- Carries a servo motor and slides on a belt housing to tension the belt.
- Datum: motor axis, y toward the driven pulley, z from the motor's flange toward the belt; mm.
- Motor: spigot 30 x 2.5; two M4 screws on a 46 circle, on one diagonal, reaching 5 into this plate. Its pulley, 26 across, is fitted first.
- Housing: 49.5 wide, ending at y −22.5. Its back face lies at z 2.5, with a full-width rebate to z 5.5 below y 22.
- Movement: 2 up, 1 down. Four M3 screws from the belt side, at x ±18.3, y ±7, reach 5 in and clamp it.
- Load: 0.77 kg motor, about 60 N of belt pull.
- Indoor, dry dust; 1,500 a year.

Two stepped faces settle the shape. The plate is 5.5 mm thick: 2.5 mm stands behind the housing and 3 mm fills its rebate. The 3 mm step stops at y 20, so it can rise 2 mm before it meets the rebate's edge. The thin lip goes on to y 22.5 and covers that gap at the nominal belt centres.

It is 6061-T6, milled from flat bar in two set-ups. The motor's face, seat and holes are cut in one of them, which keeps the shaft square and central.

The 30 mm seat goes right through, so the plate slips over the 26 mm pulley already on the shaft. Full-depth threads give both screw sizes their 5 mm of engagement. There are four M4 threads for a two-screw motor, so it can go on in either diagonal. Between the clamping threads and the seat 3.1 mm of metal remains.

The model, in FreeCAD:

```python
"""Motor plate. Servo 40 input: seat 30 H7, M4 on a circle of 46."""

import math

import FreeCAD as App
import Part
from FreeCAD import Vector

CASE_W = 49.5
CASE_R = 2
MOUNT_L, MOUNT_PROUD = 45, 2.5
REBATE, REBATE_TOP, TAKE_UP = 3, 22, 2  # the motor plate slides in a rebate to tension the belt
SLIDE_X = 18.3
SLIDE_H = 7
MOTOR_PCD = 46
PILOT_D = 30
MOTOR_BOLT = MOTOR_PCD / 2 / math.sqrt(2)


def both(v):
    return (-v, v)


SLIDE_SPOTS = [(x, h) for x in both(SLIDE_X) for h in both(SLIDE_H)]
MOTOR_SPOTS = [(x, y) for x in both(MOTOR_BOLT) for y in both(MOTOR_BOLT)]
MOTOR_TAPS = (4, MOUNT_PROUD + REBATE + 1.5, MOTOR_SPOTS)
SLIDE_TAPS = (3, MOUNT_PROUD + REBATE + 1, SLIDE_SPOTS)

plate = Part.makeBox(CASE_W, MOUNT_L, MOUNT_PROUD + REBATE, Vector(-CASE_W / 2, -MOUNT_L / 2, 0))
corners = [
    e for e in plate.Edges
    if e.BoundBox.ZLength > 1 and e.CenterOfMass.y < 0
]
plate = plate.makeFillet(CASE_R, corners)

cutters = [
    Part.makeCylinder(PILOT_D / 2, MOUNT_PROUD + REBATE),
    Part.makeBox(CASE_W, MOUNT_L, REBATE, Vector(-CASE_W / 2, REBATE_TOP - TAKE_UP, MOUNT_PROUD)),
]
for d, depth, spots in (MOTOR_TAPS, SLIDE_TAPS):
    for x, y in spots:
        cutters.append(Part.makeCylinder(d / 2, depth, Vector(x, y, 0)))

result = plate.cut(cutters).removeSplitter()
Part.show(result)
```
